When a robot vacuum docks, the station sucks its dust bin empty through a short duct. We need the seal between that duct and the bin.

The duct's mouth is an upright opening, 19.5 mm wide and 23 mm high with 3 mm corners, in a flat flange of 27.5 × 31 mm. The bin's side wall stands 2.8 mm in front of the flange. Its lower edge is bevelled by 1.4 mm. Opposite the duct's mouth the wall has a recess of the same width and height, with a flap 18.4 mm wide that the suction swings out into the duct. The owner lifts the bin straight up and drops it back in, so the wall slides across the seal every time. The seal stays with the duct, and must push only lightly, or the bin will bind.

It sees dry dust and hair. Quantity: 200,000 a year.

A wall that slides past and a light push both call for soft foam instead of a rubber lip. The seal is a plain frame of closed-cell foam, 4 mm thick. In the 2.8 mm gap it is squeezed by 30%, which takes up small errors in the bin's position.

The opening equals the duct's, 19.5 × 23 mm with 3 mm corners, so no edge stands in the stream to catch hair. The bin's flap swings through it with 0.55 mm to spare on each side. The frame is 4 mm wide all round and uses the flange's full width. That also keeps it from folding over when the bin comes down; the bin's bevel presses it back gradually. The outer corners are rounded by 7 mm, so the frame stays equally wide there.

It is stamped out of foam sheet with a steel-rule die. The tool costs little, and the shape needs nothing more. The sheet has an adhesive back, which holds the frame on the flange against the drag of the sliding wall.

The model, in build123d:

```python
"""Emptying seal. A frame of closed-cell foam on a duct's mouth. Drawn lying flat: z = 0 is the face on the flange, and y points up in the robot."""

from build123d import *

DRAFT = 0.6
SEAL_WEB = 4
SEAL = 4
EMPTYING_BORE = (19.5, 23)


def shape(points, r=0):
    """A polygon, its corners rounded."""
    face = Face(Wire.make_polygon(points))
    face = face if face.normal_at().Z > 0 else Face(Wire.make_polygon(points[::-1]))
    return [face.fillet_2d(r, face.vertices()) if r else face]


def oblong(x0, x1, y0, y1, r=0):
    return shape([(x0, y0), (x1, y0), (x1, y1), (x0, y1)], r)


def centred(size, at=(0, 0), r=0, by=0):
    w, h = size[0] / 2 + by, size[1] / 2 + by
    return oblong(at[0] - w, at[0] + w, at[1] - h, at[1] + h, r)


def drawn(sketch, z0, z1, draft=DRAFT, on=Plane.XY):
    """The sketch extruded from z0 to z1, narrowing toward z1 by the draft."""
    solids = [Solid.extrude(face, (0, 0, z1 - z0)) for face in sketch]
    if draft:
        neutral = Plane((0, 0, 0), z_dir=(0, 0, z1 - z0))
        solids = [s.draft([f for f in s.faces() if abs(f.normal_at().Z) < 0.5], neutral, draft) for s in solids]
    return [s.moved(on.location * Location((0, 0, z0))) for s in solids]


def pad(sketch, z0, z1, draft=DRAFT, on=Plane.XY):
    add(drawn(sketch, z0, z1, draft, on))


def pocket(sketch, z0, z1, draft=DRAFT, on=Plane.XY):
    add(drawn(sketch, z0, z1, draft, on), mode=Mode.SUBTRACT)


def prism(sketch, z0, z1, on=Plane.XY):
    pad(sketch, z0, z1, 0, on)


def pierce(sketch, z0, z1, on=Plane.XY):
    pocket(sketch, z0, z1, 0, on)


bore = EMPTYING_BORE

with BuildPart() as seal:
    prism(centred(bore, r=3 + SEAL_WEB, by=SEAL_WEB), 0, SEAL)
    pierce(centred(bore, r=3), 0, SEAL)

result = seal.part
```
